A pressing roller, 80 kg with its frame, trails behind its pivots on two arms. Design the arm; 50 a year.

Datum is the pivot axis, with the arm's line running outward from it. The pivot is a 20 mm pin in a flanged plastic bush, 23 mm outside, 15 mm long under a 1.5 mm flange. The arm swings between fork cheeks 21 mm apart. At 215 mm out it meets the flat face of a hanger, 60 mm wide, which runs from 32 mm above the line to 262 mm below. The roller's axis is 261 mm out and 195 mm below.

At the top of its swing the arm lands on a round bar, 95 mm out and 25 mm above the line. Sensors in the cheeks, range 5 mm, must see it at 60 mm radius. At worst one arm takes 0.8 kN. It works in spray.

The fork decides the thickness. A 15.88 mm plate of S235 covers the bush's 15 mm length, and with the flange it leaves 3.6 mm between the cheeks. Centred, it passes the sensors at about 2.5 mm.

The outline is laser-cut. Around the pivot it is round, with a 25 mm radius, and the bush's hole is drilled and reamed to 23 mm. The top edge runs straight, 25 mm above the line, so it lands flat on the stop bar.

The arm is 50 mm deep for the first 110 mm. There 0.8 kN bends it with 88 N·m, only 13 MPa. Beyond that the lower edge slopes down until the end is 135 mm deep. The roller hangs well below the line and tries to tilt the hanger; a long joint with the hanger's face keeps the weld's stress low.

The model, in CadQuery:

```python
"""Roller arm."""

import cadquery as cq

THICK = 9.53
SLAB = 15.88
PIVOT_BUSH = (20, 23, 16.5, 30, 1.5)
ARM_LONG = 250
ARM_HALF = 25
ROLLER_BAR = (50.8, 88.9, 2.4)
HANGER_Y = -ARM_LONG + ROLLER_BAR[0] / 2


def make_roller_arm():
    root = HANGER_Y + THICK
    return (
        cq.Workplane("YZ")
        .circle(PIVOT_BUSH[1] / 2)
        .moveTo(0, ARM_HALF)
        .lineTo(root, ARM_HALF)
        .lineTo(root, -110)
        .lineTo(root + 15, -110)
        .lineTo(-110, -ARM_HALF)
        .lineTo(0, -ARM_HALF)
        .threePointArc((ARM_HALF, 0), (0, ARM_HALF))
        .close()
        .extrude(SLAB / 2, both=True)
    )


result = make_roller_arm()
```
